A plastic cover closes the top of a robot's outer arm, whose inside is kept under slight suction in a clean room. The joint between them must be tight. Datum: elbow axis, x positive away from the tool.

- Cover's lower edge: 3 mm wide. Its outside is a 55.5 mm radius about x −280, straight to x −215, then a smooth curve to half width 61.5 at x −90 and on to a 53.5 mm radius about x −2.
- Arm's rim below: flat, from 4.2 mm outside that line to 5 mm inside it. At each screw a boss, level with the rim, reaches further in; it is 12 mm wide and ends in a half round about the screw.
- Four M4 screws at x −222, y ±49.5 and x 10, y ±46.5, in 6 mm sleeves that hold the gap at 1 mm. The cover has 3 mm thick ears there.
- The cover comes off for service.
- 400 a year.

Only four screws hold a rim nearly 390 mm long, with 232 mm between them along each side. Solid rubber would bow the cover up between the screws. Closed-cell foam seals at a light squeeze, so the gasket is 1.5 mm foam, pressed to the 1 mm that the sleeves set, a third of its thickness.

It is one closed ring, laser cut, which needs no tool at this volume and has no joint to leak. The band is 4.5 mm wide. It reaches 0.5 mm outside the cover's wall and 1 mm inside it, so a slightly misplaced cover still lands on foam, and it stays 1 mm clear of the arm's inner edge.

At each screw the band widens into a 12 mm round under the cover's ear, with a 6.4 mm hole for the sleeve. Lined up with the arm's threads, these holes also place the gasket during assembly.

The part in CadQuery (millimetres):

```python
"""Cover gasket."""

import cadquery as cq


def both_sides(*places):
    return [(x, side * y) for x, y in places for side in (-1, 1)]


FOAM_T = 1.5
NOSE_X, NOSE_R, WAIST_X, SWELL_X, SWELL_HALF, TAIL_X, TAIL_R = -280, 62, -215, -90, 68, -2, 60
EAR_D = 12
COVER_HOLES = both_sides((-222, 49.5), (10, 46.5))
COVER_INSET = 6.5
COVER_WALL = 3
SLEEVE_HOLE = 6.4


def outer_plan(inset=0):
    """Tangent arcs: the swell's radius follows from the tail, the waist's from the swell."""
    swell = ((TAIL_X - SWELL_X) ** 2 + SWELL_HALF ** 2 - TAIL_R ** 2) / (2 * (SWELL_HALF - TAIL_R))
    rise = SWELL_HALF - NOSE_R
    waist = ((SWELL_X - WAIST_X) ** 2 + rise ** 2) / (2 * rise) - swell
    hub = cq.Vector(SWELL_X, SWELL_HALF - swell)
    hollow = cq.Vector(WAIST_X, NOSE_R + waist)
    tail = cq.Vector(TAIL_X, 0)
    turn, end = (hub + (p - hub).normalized() * (swell - inset) for p in (hollow, tail))
    nose = cq.Vector(NOSE_X, NOSE_R - inset)
    start = cq.Vector(WAIST_X, NOSE_R - inset)
    widest = cq.Vector(SWELL_X, SWELL_HALF - inset)

    def other(p):
        return cq.Vector(p.x, -p.y)

    return (
        cq.Workplane("XY")
        .moveTo(nose.x, nose.y)
        .threePointArc((NOSE_X - NOSE_R + inset, 0), other(nose))
        .lineTo(WAIST_X, -start.y)
        .tangentArcPoint(other(turn), relative=False)
        .threePointArc(other(widest), other(end))
        .threePointArc((TAIL_X + TAIL_R - inset, 0), end)
        .threePointArc(widest, turn)
        .tangentArcPoint(start, relative=False)
        .close()
    )


ears = cq.Workplane("XY").pushPoints(COVER_HOLES).circle(EAR_D / 2).extrude(FOAM_T)
holes = cq.Workplane("XY").pushPoints(COVER_HOLES).circle(SLEEVE_HOLE / 2).extrude(FOAM_T)

inside = outer_plan(COVER_INSET + COVER_WALL + 1).extrude(FOAM_T).cut(ears)
outside = outer_plan(COVER_INSET - 0.5).extrude(FOAM_T)

result = outside.cut(inside).cut(holes)
```
